Every robot must carry its ratings where an inspector can read them for the whole of its life. This job is the blank for that label; the text is marked on it later.

It goes on an upright, milled pad on the side of the robot's base, 58 x 46 mm with 3 mm corner radii and its rim broken by 0.5 mm. From the pad's centre, four M2 threads lie 24 mm to either side and 18 mm up and down. The label must not stand out past the pad, where a cleaning rag would catch on it. It bears no load, but it is wiped with thinner and water. Quantity: 400 a year.

A printed or glued label would suffer under thinner, so this one is metal and screwed on. Brass doesn't rust when it is wiped wet, and needs no coating.

The blank measures 56 x 44 mm with 2 mm corners. That keeps it 1 mm inside the pad's edge, and so just inside the broken rim. Four 2.4 mm holes take the M2 screws, with 2.8 mm of brass left outside each. Nothing bends the plate once it lies flat on the pad, so 1 mm sheet is enough.

It is laser-cut, which needs no tool for so small a number. Tumbling then takes the burr off edges that a hand will wipe across.

The part in CadQuery (millimetres):

```python
"""Rating plate."""

import cadquery as cq

CLEAR = {2: 2.4, 3: 3.4, 4: 4.5, 5: 5.5, 6: 6.6, 8: 9, 10: 11, 16: 18}
RATING_THICK = 1

plate = (
    cq.Workplane("XY")
    .box(56, 44, RATING_THICK, centered=(True, True, False))
    .edges("|Z")
    .fillet(2)
)
holes = (
    cq.Workplane("XY")
    .rarray(48, 36, 2, 2)
    .circle(CLEAR[2] / 2)
    .extrude(RATING_THICK)
)

result = plate.cut(holes)
```
